The rod joins a pneumatic piston to a crosshead and carries 393 N of push and 352 N of pull through 23.2 mm of stroke. It slides in an 8 mm lip seal and an 8.1 mm acetal bush, and goes in foot first through the seal. From its foot, which sits in an 8.05 mm socket and takes an M4 screw reaching 5.2 mm in, the crosshead's underside lies 36.5 mm up, with a centring seat 6 mm wide and 2.3 mm deep and an M5 thread ending 8.5 mm above that underside. Once assembled, the rod can be held against turning only from above, through the crosshead's thread. Yearly need: 2,000.

A sealing lip on the rod calls for a hard, smooth, rust-free surface, so the rod is 420 stainless, turned, hardened and tempered tough, then ground. The shank is 8 mm, and a long lead-in at the foot, 0.3 mm by 0.8 mm, opens the seal gently.

At the top a 5.98 mm spigot centres the rod in the crosshead; it is ground in one holding with the shank, so the two stay in line. The M5 thread above it only has to clamp and carry the pull. Between them a 3.8 mm relief lets the thread run out, and the pull there is 352/11.3 = 31 MPa.

The stud's end has a 2.5 mm hexagon socket, 2.5 mm deep, so a key can hold the rod while the piston screw is tightened. The hole below the socket stops above the relief and does not weaken it. The M4 thread in the foot is 7 mm deep.

The model, in CadQuery:

```python
"""Piston rod."""

from math import cos, radians, tan
import cadquery as cq

CORE = {3: 2.5, 4: 3.3, 5: 4.2, 6: 5.0, 8: 6.8}
KEY = {3: 1.5, 4: 2.0, 5: 2.5, 8: 4.0}
DRILL_POINT = 140
MOUTH = 0.2
ROD_D = 8.0
SPIGOT_SEAT_D = 6.0
ROD_L, STUD_L, STUD_RELIEF_D, STUD_RELIEF_W = 36.5, 8.4, 3.8, 1.4
SPIGOT_D, SPIGOT_L = SPIGOT_SEAT_D - 0.02, 2.0
STUD_KEY_DEPTH, STUD_DRILL = 2.5, 3.5  # a hexagon key turns and holds the rod from above
ROD_THREAD, ROD_DRILL, ROD_LEAD = 7.0, 9.0, (0.3, 0.8)
TOP = ROD_L + STUD_L
SPIGOT_TOP = ROD_L + SPIGOT_L
RELIEF_TOP = SPIGOT_TOP + STUD_RELIEF_W


def point_length(d):
    return d / 2 / tan(radians(DRILL_POINT / 2))


def turned(points):
    """A profile of (radius, height) points, revolved about Z."""
    return cq.Workplane("XZ").polyline(points).close().revolve(360, (0, 0), (0, 1))


def drilled(d, depth, top):
    """A hole that ends in the drill's point."""
    return turned([(0, top), (d / 2, top), (d / 2, top - depth), (0, top - depth - point_length(d))])


def tapped(size, thread, drill, lead=MOUTH):
    """A tapped hole with a lead-in, going up from the foot."""
    core = CORE[size]
    return turned([
        (0, 0), (size / 2 + lead, 0), (size / 2, lead), (size / 2, thread),
        (core / 2, thread), (core / 2, drill), (0, drill + point_length(core)),
    ])


rod = turned([
    # The long lead-in at the foot takes the rod through its seal
    (0, 0), (ROD_D / 2 - ROD_LEAD[0], 0), (ROD_D / 2, ROD_LEAD[1]), (ROD_D / 2, ROD_L - MOUTH),
    (ROD_D / 2 - MOUTH, ROD_L),
    # Spigot
    (SPIGOT_D / 2, ROD_L), (SPIGOT_D / 2, SPIGOT_TOP - MOUTH), (SPIGOT_D / 2 - MOUTH, SPIGOT_TOP),
    # Thread relief and stud
    (STUD_RELIEF_D / 2, SPIGOT_TOP), (STUD_RELIEF_D / 2, RELIEF_TOP), (5 / 2, RELIEF_TOP),
    (5 / 2, TOP - (5 - STUD_RELIEF_D) / 2), (STUD_RELIEF_D / 2, TOP), (0, TOP),
])

key_socket = (
    cq.Workplane("XY", origin=(0, 0, TOP))
    .polygon(6, KEY[5] / cos(radians(30)))
    .extrude(-STUD_KEY_DEPTH)
)

result = (
    rod
    .cut(key_socket)
    .cut(drilled(KEY[5], STUD_DRILL, TOP))
    .cut(tapped(4, ROD_THREAD, ROD_DRILL))
)
```
